Cross frame in a drone's fuselage, just ahead of the front landing gear. Datum: centre plane and ground; x left, z up, mm.

- It stands inside a bonded skin, about 236 wide at z 292 and from z 185 to 450. A glass tape 30 wide and 0.3 thick runs along the skin's seam at top and bottom.
- A battery 128 wide slides through it lengthwise, from z 269 to 381.
- A floor 150 wide and 6 thick passes at z 260 to 266 and is held by this frame.
- Two 10 mm tubes run lengthwise at x ±100, z 292. They are carbon, waxed here and not glued: the skin grows with heat, they hardly do, and the frame must slide on them.
- Wire looms, 14 across, pass at x ±91, z 330. Battery leads with lugs up to 19 wide pass at x 50 and -76, z 238.
- The gear block behind it has M5 threads at x ±43, z 213. A 3.4 g landing puts 417 N into this frame.
- Make 24 a year.

A flat frame full of holes is quickest cut by laser, and plywood glues well to the skin. I take 6 mm.

The battery's opening is 136 wide and reaches z 385, so it has 4 on each side and above. The floor's slot is 152 wide and 6.2 high, which leaves room for the glue that holds the floor. The looms get 18 mm holes, and 14 of wood remains between each and the battery. The heavy leads have 20 mm holes, so their lugs pass. The tubes' holes are 10.2.

The gear's two screws share the landing load, 209 N each. Wood creeps under a tightened screw, so the holes are 8.2, for 8 mm metal sleeves that take the preload. Over a sleeve the wood then sees 209 / (8 x 6) = 4.4 MPa.

The outline is cut back at top and bottom where the tapes pass. A window above the battery saves weight, with a bar of 15 under it.

The part in build123d (millimetres):

```python
"""Front gear frame, drawn flat: x is left, y is the height above ground and z points forward, from the middle of the thickness.

In the hull's functions y is the station along the fuselage, and runs aft.
"""

import math
from bisect import bisect
from collections import namedtuple
from functools import cache
from build123d import *

BOND = 0.12  # epoxy line between a skin and what it covers
FIT = 0.2  # a laser-cut hole or slot over what sits or slides in it
TAPE_T, TAPE_W = 0.3, 30  # glass tape, laid wet inside every seam that two formed halves make edge to edge
TAPED = BOND + TAPE_T + 0.1  # what passes over a tape stays so far under the wall
CUT = Mode.SUBTRACT
UP = (0, 0, 1)
SIDES = (1, -1)
Sleeve = namedtuple("Sleeve", "d flange flange_t")
SLEEVES = {4: Sleeve(7, 13, 1), 5: Sleeve(8, 16, 1.5)}  # by the screw's size


def evenly(first, last, count):
    return [first + (last - first) * k / (count - 1) for k in range(count)]


def window(xs, ys, r=0, mode=CUT):
    """A rectangle between limits, in a sketch."""
    with Locations((sum(xs) / 2, sum(ys) / 2)):
        size = abs(xs[1] - xs[0]), abs(ys[1] - ys[0])
        RectangleRounded(*size, r, mode=mode) if r else Rectangle(*size, mode=mode)


def circles(d, points, mode=CUT):
    with Locations(*points):
        Circle(d / 2, mode=mode)


def wider(limits, by):
    return limits[0] - by, limits[1] + by


def smooth(points):
    """A spline whose points are evenly spaced in its parameter."""
    return Edge.make_spline([Vector(p) for p in points], parameters=list(range(len(points))))


def through(rows, keys, key):
    """The row at key, on curves that pass through the given rows and never overshoot them."""
    k = min(max(bisect(keys, key) - 1, 0), len(keys) - 2)

    def rate(j):
        return [(b - a) / (keys[j + 1] - keys[j]) for a, b in zip(rows[j], rows[j + 1])]

    def slope(j):
        return [2 * p * q / (p + q) if p * q > 0 else 0 for p, q in zip(rate(max(j - 1, 0)), rate(min(j, len(keys) - 2)))]

    h = keys[k + 1] - keys[k]
    t = (key - keys[k]) / h
    return [(1 + 2 * t) * (1 - t) ** 2 * a + t * (1 - t) ** 2 * h * p + t * t * (3 - 2 * t) * b + t * t * (t - 1) * h * q
            for a, b, p, q in zip(rows[k], rows[k + 1], slope(k), slope(k + 1))]


def plate(outline, thickness):
    """A flat piece, centred on its outline's plane."""
    with BuildPart() as part:
        extrude(outline, amount=thickness / 2, both=True, dir=UP)
    return part.part


def sleeve_holes(size, points):
    circles(SLEEVES[size].d + FIT, points)


HULL = [
    (-1349, 313, 0, 0, 313, 0, 313, 0, 313, 0, 313),
    (-1332, 335, 9, 18, 330, 25, 320, 32, 303, 17, 287),
    (-1280, 376, 15, 32, 363, 48, 335, 60, 293, 38, 248),
    (-1170, 459, 22, 49, 431, 76, 368, 96, 287, 66, 231),
    (-1060, 507, 30, 66, 473, 96, 388, 114, 286, 77, 233),
    (-950, 519, 32, 70, 484, 102, 393, 120, 288, 81, 233),
    (-700, 492, 33, 72, 464, 103, 388, 121, 291, 83, 231),
    (-450, 458, 38, 76, 443, 104, 379, 121, 293, 85, 207),
    (-370, 452, 56, 90, 438, 106, 378, 121, 292, 91, 195),
    (-300, 452, 88, 112, 436, 106, 380, 121, 292, 104, 174),
    (-230, 451, 124, 138, 431, 104, 384, 120, 292, 96, 172),
    (-160, 446, 150, 160, 422, 102, 388, 120, 292, 92, 171),
    (-70, 431, 150, 160, 406, 102, 376, 120, 292, 92, 168),
    (60, 431, 150, 160, 406, 102, 376, 118, 292, 92, 166),
    (200, 433, 138, 150, 409, 100, 376, 116, 292, 92, 171),
    (300, 423, 90, 106, 408, 103, 368, 114, 294, 101, 174),
    (400, 415, 56, 85, 403, 101, 362, 108, 298, 80, 197),
    (550, 405, 46, 81, 394, 95, 358, 100, 304, 70, 221),
    (700, 403, 44, 76, 394, 88, 362, 91, 312, 62, 242),
    (780, 404, 38, 75, 411, 87, 372, 86, 320, 61, 249),
    (850, 410, 27, 83, 471, 75, 387, 82, 326, 60, 258),
    (890, 414, 24, 92, 493, 79, 403, 80, 330, 60, 264),
    (950, 416, 22, 92, 496, 82, 406, 78, 334, 62, 272),
    (1000, 414, 22, 89, 491, 81, 403, 76, 338, 62, 285),
    (1060, 410, 22, 81, 460, 69, 396, 72, 342, 61, 306),
]
NOSE_Y = HULL[0][0]
CONE_Y = 700
HULL_KEYS = [math.sqrt(row[0] - NOSE_Y) for row in HULL]
HULL_WALL = 1.9
INSIDE = HULL_WALL + BOND
DRAFT = 0.03  # slope of deck and keel at the parting


@cache
def hull_polygon(y):
    """The polygon that guides the half section at y, from deck to keel."""
    _, deck, crown, sx, sz, wx, wz, cx, cz, bilge, keel = through(HULL, HULL_KEYS, math.sqrt(max(y - NOSE_Y, 0)))
    return [(0, deck), (crown, deck - DRAFT * crown), (sx, sz), (wx, wz), (cx + (wx - cx) * 0.1, cz + (wz - cz) * 0.2), (cx, cz),
            (cx + (bilge - cx) * 0.15, cz + (keel - cz) * 0.25), (bilge, keel + DRAFT * bilge), (0, keel)]


def hull_skin(y, u):
    """x and z of the outer skin; u runs from 0 on the deck over 4 at the chine to 6 at the keel."""
    knots, k = [0, 0, 0, 0, 1, 2, 3, 4, 5, 6, 6, 6, 6], min(max(int(u), 0), 5)
    d = hull_polygon(y)[k:k + 4]
    for r in (1, 2, 3):
        for j in range(3, r - 1, -1):
            t = (u - knots[j + k]) / (knots[j + k + 4 - r] - knots[j + k])
            d[j] = (d[j - 1][0] + (d[j][0] - d[j - 1][0]) * t, d[j - 1][1] + (d[j][1] - d[j - 1][1]) * t)
    return d[3]


def hull_point(y, u, depth=0.0):
    """x and z at station y of the surface that lies depth under the skin."""
    def sunk(at):
        (x, z), (xu, zu), (xy, zy) = hull_skin(at, u), hull_skin(at, u + 1e-4), hull_skin(at + 1e-3, u)
        normal = (zu - z, ((xu - x) * (zy - z) - (zu - z) * (xy - x)) / 1e-3, x - xu)
        return [p + depth * n / math.hypot(*normal) for p, n in zip((x, at, z), normal)]

    if not depth:
        return hull_skin(y, u)
    at = y
    for _ in range(4):
        at = max(at + y - sunk(at)[1], NOSE_Y + 0.01)
    x, _, z = sunk(at)
    return (x if 0 < u < 6 else 0), z


def hull_curve(y, depth=0.0):
    return [hull_point(y, u, depth) for u in evenly(0, 6, 31)]


@cache
def hull_where(y, x=None, z=None, depth=0.0, deck=False):
    """The point of the section at height z, or of the belly or the deck at half-width x."""
    low, high = (0, 6) if x is None else (4, 0 if deck else 6)
    for _ in range(18):
        u = (low + high) / 2
        point = hull_point(y, u, depth)
        low, high = (u, high) if (point[1] > z if x is None else point[0] > x) else (low, u)
    return point


def hull_section(curve):
    with BuildSketch() as section:
        with BuildLine():
            add(smooth(curve))
            add(smooth([(-x, z) for x, z in curve[::-1]]))
        make_face()
    return section.sketch


LEG_YS = (-300, 300)
LEG_TOP = 206
GEAR_BLOCK = (160, 52, 14)
GEAR_SCREW_X = 43
Hatch = namedtuple("Hatch", "ys sill corner wall ring_ys deck_ys magnets pins notch")
NOSE_HATCH = Hatch((-1168, -412), 390, 30, 1.5, (-1136, -444), (-1195, -392), (-1100, -950, -790, -650, -510), (-1060, -580), -470)
REAR_HATCH = Hatch((340, 630), 372, 12, 1.7, (356, 615), (333, 692), (375, 465, 560), (420, 515), 595)
OUTLET_WINDOW = ((493, 584), (190, 237))
PANEL_LAP = 8
FRAME_T = 6
GEAR_FRAME_OFF = (GEAR_BLOCK[1] + FRAME_T) / 2
FRAME_Y = {"Nose frame": -1245, "Gimbal frame": -1022, "Bay frame": -712, "Front gear frame": LEG_YS[0] - GEAR_FRAME_OFF,
           "Battery frame": LEG_YS[0] + GEAR_FRAME_OFF, "Front wing frame": -115, "Rear wing frame": 183,
           "Rear gear frame": LEG_YS[1] - GEAR_FRAME_OFF, "Firewall": LEG_YS[1] + GEAR_FRAME_OFF, "Tail frame": CONE_Y - FRAME_T / 2}
LONGERON = (10, 8)
LONGERON_AT = (100, 292)
LOOM_AT = (91, 330)
MAIN_XS, MAIN_Z, MAIN_HOLE = (50, -76), 238, 20  # the battery's leads under the floor; their lugs pass the holes
FLOOR_W = 150
FLOOR_Z = 260


def frame_face(name, way):
    return FRAME_Y[name] + way * FRAME_T / 2


def both_sides(*points):
    return [(s * x, y) for x, y in points for s in SIDES]


HULL_TAPES = {"Nose deck tape": (NOSE_Y + 40, NOSE_HATCH.ys[0] - 0.5, True), "Nose keel tape": (NOSE_Y + 40, frame_face("Nose frame", -1) - 0.1, False),
              "Front deck tape": (NOSE_HATCH.ys[1] + 0.5, frame_face("Front wing frame", -1) - 0.1, True),
              "Front keel tape": (frame_face("Gimbal frame", 1) + 0.1, frame_face("Battery frame", -1) - 0.1, False),
              "Rear deck tape": (frame_face("Rear wing frame", 1) + 0.1, frame_face("Firewall", -1) - 0.1, True),
              "Rear keel tape": (frame_face("Rear gear frame", 1) + 0.1, frame_face("Firewall", -1) - 0.1, False),
              "Tail deck tape": (REAR_HATCH.ys[1] + 0.5, frame_face("Tail frame", -1) - 0.1, True),
              "Tail keel tape": (OUTLET_WINDOW[0][1] + PANEL_LAP + 0.5, frame_face("Tail frame", -1) - 0.1, False)}


def across_seam(y, deck, depth, width=TAPE_W):
    """Points from starboard to port across the deck's or the keel's seam, depth under the wall."""
    return [(x, hull_where(y, x=abs(x), depth=HULL_WALL + depth, deck=deck)[1]) for x in evenly(-width / 2, width / 2, 9)]


def frame_outline(name):
    """The section inside the shells, the smaller of the frame's two faces, relieved where a tape passes."""
    ys = [frame_face(name, way) for way in SIDES]
    faces = [hull_curve(y, INSIDE) for y in ys]
    ahead, behind = faces[0][1:] + faces[0][-1:], faces[0][:1] + faces[0][:-1]
    with BuildSketch() as outline:
        add(hull_section([min(pair, key=lambda p: p[0] * (b[1] - a[1]) + p[1] * (a[0] - b[0])) for *pair, a, b in zip(*faces, ahead, behind)]))
        for start, end, deck in HULL_TAPES.values():
            if start < FRAME_Y[name] < end:
                edge = [(min if deck else max)(pair) for pair in zip(*[across_seam(y, deck, TAPED, TAPE_W + 1) for y in ys])]
                Polygon(*edge, (edge[-1][0], 600 * deck), (edge[0][0], 600 * deck), align=None, mode=CUT)
    return outline.sketch


def gear_screws():
    return both_sides((GEAR_SCREW_X, LEG_TOP + GEAR_BLOCK[2] / 2))


BATTERY = (128, 255, 112)
BATTERY_PLAY = 4
LINER_T = 3
BATTERY_Z = FLOOR_Z + FRAME_T + LINER_T
name = "Front gear frame"

with BuildSketch() as outline:
    add(frame_outline(name))
    window(wider((0, 0), FLOOR_W / 2 + 1), (FLOOR_Z, FLOOR_Z + FRAME_T + FIT))
    window(wider((0, 0), BATTERY[0] / 2 + BATTERY_PLAY), (FLOOR_Z, BATTERY_Z + BATTERY[2] + BATTERY_PLAY))
    window((-60, 60), (400, 432), 14)
    circles(MAIN_HOLE, [(x, MAIN_Z) for x in MAIN_XS])
    circles(LONGERON[0] + FIT, both_sides(LONGERON_AT))
    circles(18, both_sides(LOOM_AT))
    sleeve_holes(5, gear_screws())

result = plate(outline.sketch, FRAME_T)
```
